- Carries 1.4 kg of school equipment, held by a 20 mm strap, above the batteries of a small robot.
- Comes off by hand whenever cells are changed.
- Datum: the robot's nose tip on its centre line; x across, y aft, mm.
- Four M3 threaded posts, tops level: (±35, 65) and (±49.5, 169).
- Plugs to be reached from above without removing it: in front at x = ±45, y = 40 to 73; at the rear at (±35, 168).
- A camera turning on the left sweeps in to x = −55, just above this level.
- A display begins at y = 189.
- 300 a year; children handle it.

The posts are level, so a flat sheet is enough: 1.6 mm 5052, laser-cut and tumbled to take off the edges. Taken as one beam over the 104 mm between front and rear posts, 14 N in the middle gives 364 N·mm, about 8 MPa across the strap's slots. The narrow rear ears see about 9 MPa.

The main area is 112 mm wide, from y = 84 to 153. Its edge is at x = ±56, about where the camera's sweep ends, so a load kept a few millimetres inside the edge stays clear of it.

The outline follows the plugs. A tongue, 83 mm wide, reaches forward to the front posts and leaves the plugs on both sides open. At the rear two ears, 13 mm wide, reach the posts and leave the plugs between them free for a finger.

Two 26 × 4 mm slots at x = ±48 take the strap across the middle. Screw holes are 3.4 mm with 6.5 mm of margin, so the 12 mm head of each thumb screw stays within the edge. Corners have a 4 mm radius.

CAD program (build123d, mm):

```python
"""Payload shelf. A tongue reaches forward and two ears aft to its screws, and leave the plugs beside them open to a finger. A strap goes through its slots."""

from build123d import *

SIDES = (-1, 1)  # left, right
SHEET = 1.6
CORNER_R = 2
M3_CLEAR = 3.4
BRACKET_SCREWS = [(35, 31), (35, 65)]
CONTROL_SCREWS = [(49.5, 169), (38.5, 240.5)]
SHELF_HALF, SHELF_FRONT, SHELF_REAR, SHELF_MARGIN = 56, 84, 153, 6.5
SHELF_Y = (SHELF_FRONT + SHELF_REAR) / 2
SHELF_SCREWS = [BRACKET_SCREWS[1], CONTROL_SCREWS[0]]  # the front posts and the rear ones; the other place in each list isn't used here
STRAP_SLOT, STRAP_X = (26, 4), 48


def pairs(points):
    """Each point on the left and on the right of the centre line."""
    return [(side * x, y) for x, y in points for side in SIDES]


(front_x, front_y), (rear_x, rear_y) = SHELF_SCREWS
right = [(front_x + SHELF_MARGIN, front_y - SHELF_MARGIN), (front_x + SHELF_MARGIN, SHELF_FRONT), (SHELF_HALF, SHELF_FRONT),
         (SHELF_HALF, rear_y + SHELF_MARGIN), (rear_x - SHELF_MARGIN, rear_y + SHELF_MARGIN), (rear_x - SHELF_MARGIN, SHELF_REAR)]
with BuildPart() as shelf:
    with BuildSketch() as outline:
        Polygon(*right, *[(-x, y) for x, y in reversed(right)], align=None)
        fillet(outline.vertices(), 2 * CORNER_R)
        with Locations(*pairs(SHELF_SCREWS)):
            Circle(M3_CLEAR / 2, mode=Mode.SUBTRACT)
        with Locations(*pairs([(STRAP_X, SHELF_Y)])):
            SlotOverall(*STRAP_SLOT, rotation=90, mode=Mode.SUBTRACT)
    extrude(amount=SHEET)

result = shelf.part
```
